Near the outlet of a turbomolecular pump, fixed vanes stand between rotor rows whose 20° blades have their upper edges leading, as the rotor turns clockwise seen from the inlet at 60,000 rpm. The rotor is one piece, so each ring of vanes comes as two equal parts slid in from opposite sides: measured from the ring's underside, the blades end 0.75 mm below and begin again 3.5 mm above, run from 74 to 100 mm in diameter, and leave a 66 mm neck between the rows. Fixed parts with a 101.5 mm bore grip the ring from both sides with 200 N, inside a 106 mm collar; with two such rings in each of 300 pumps, that makes 1,200 parts a year, working in clean vacuum.

At 1,200 a year, a die that slits, bends and blanks a half ring pays better than milling thin vanes. I use 0.5 mm 5052 sheet, which takes a bend radius equal to its thickness without cracking.

Each half has 18 vanes at 10° spacing. A vane stays joined to a 1 mm spoke along one long edge, and 0.5 mm slits free its ends, so it can swing up in one stroke. It leans 20°, the opposite way to the rotor's blades. The vanes' tops lie 2.8 mm above the underside, which leaves 0.7 mm to the blades above.

The inner rim starts at 34 mm radius, 1 mm from the neck. The outer rim, at 50.5 mm, lies just inside the 101.5 mm bore, so only five tabs reaching 52.8 mm are gripped. The 200 N on a ring's ten tabs gives 200/(10 x 12 x 2) = 0.8 MPa. Each parting edge is set back 0.05 mm, so that two halves can't ride up on each other.

The part in build123d (millimetres):

```python
"""Fine stator."""

from math import radians, tan
from build123d import *

SHEET, VANES, VANE_TIP, SPOKE, SLIT, SPLIT, BEND_R, BEND_K = 0.5, 36, 47.5, 1, 0.5, 0.1, 0.5, 0.38
VANE_STEP = radians(360 / VANES)
RIM_R, HUB_RIM, TAB_R, TAB_W, TABS = 50.5, 3, 52.8, 12, 10
FINE = dict(pitch=7.5, root=37, vane=20, blade=20, blades=32)


def vane_width(x):
    """Width of a stator vane in the flat, this far out along its spoke."""
    return x * tan(VANE_STEP) - SPOKE - SLIT


def bend_length(stage):
    return radians(stage["vane"]) * (BEND_R + BEND_K * SHEET)


def stator_outline(stage):
    """Half a stator disc with its clamping tabs."""
    with BuildSketch() as outline:
        Circle(RIM_R)
        with PolarLocations(RIM_R, TABS, 180 / TABS):
            Rectangle(TAB_W, TAB_W)
        Circle(TAB_R, mode=Mode.INTERSECT)
        Circle(stage["root"] - HUB_RIM, mode=Mode.SUBTRACT)
        split(bisect_by=Plane.XZ.offset(-SPLIT / 2), keep=Keep.BOTTOM)
    return outline.sketch


def stator_frame(stage):
    """What stays flat of it: two rims, the spokes and the tabs."""
    inner, outer = stage["root"] - SLIT, VANE_TIP + SLIT
    with BuildSketch() as frame:
        add(stator_outline(stage))
        with PolarLocations(0, VANES // 2, 0, 180):
            Polygon((inner, SPOKE), (outer, SPOKE), (outer, outer * tan(VANE_STEP)), (inner, inner * tan(VANE_STEP)), align=None, mode=Mode.SUBTRACT)
    return frame.sketch


def vane(stage):
    """One vane, bent up from the spoke that lies along x."""
    root, bend = stage["root"], bend_length(stage)
    hinge = Axis((0, SPOKE, SHEET + BEND_R), (1, 0, 0))
    with BuildSketch() as leaf:
        Polygon((root, SPOKE), (VANE_TIP, SPOKE), *[(x, SPOKE + vane_width(x) - bend) for x in (VANE_TIP, root)], align=None)
    with BuildPart() as one:
        with BuildSketch(Plane.XZ.offset(-SPOKE)):
            with Locations((root, 0)):
                Rectangle(VANE_TIP - root, SHEET, align=Align.MIN)
        revolve(axis=hinge, revolution_arc=stage["vane"])
        extrude(leaf.sketch.rotate(hinge, stage["vane"]), amount=SHEET)
    return one.part


stage = FINE

frame, one = stator_frame(stage), vane(stage)
with BuildPart() as half:
    extrude(frame, amount=SHEET)
    with PolarLocations(0, VANES // 2, 0, 180):
        add(one)

result = half.part
```
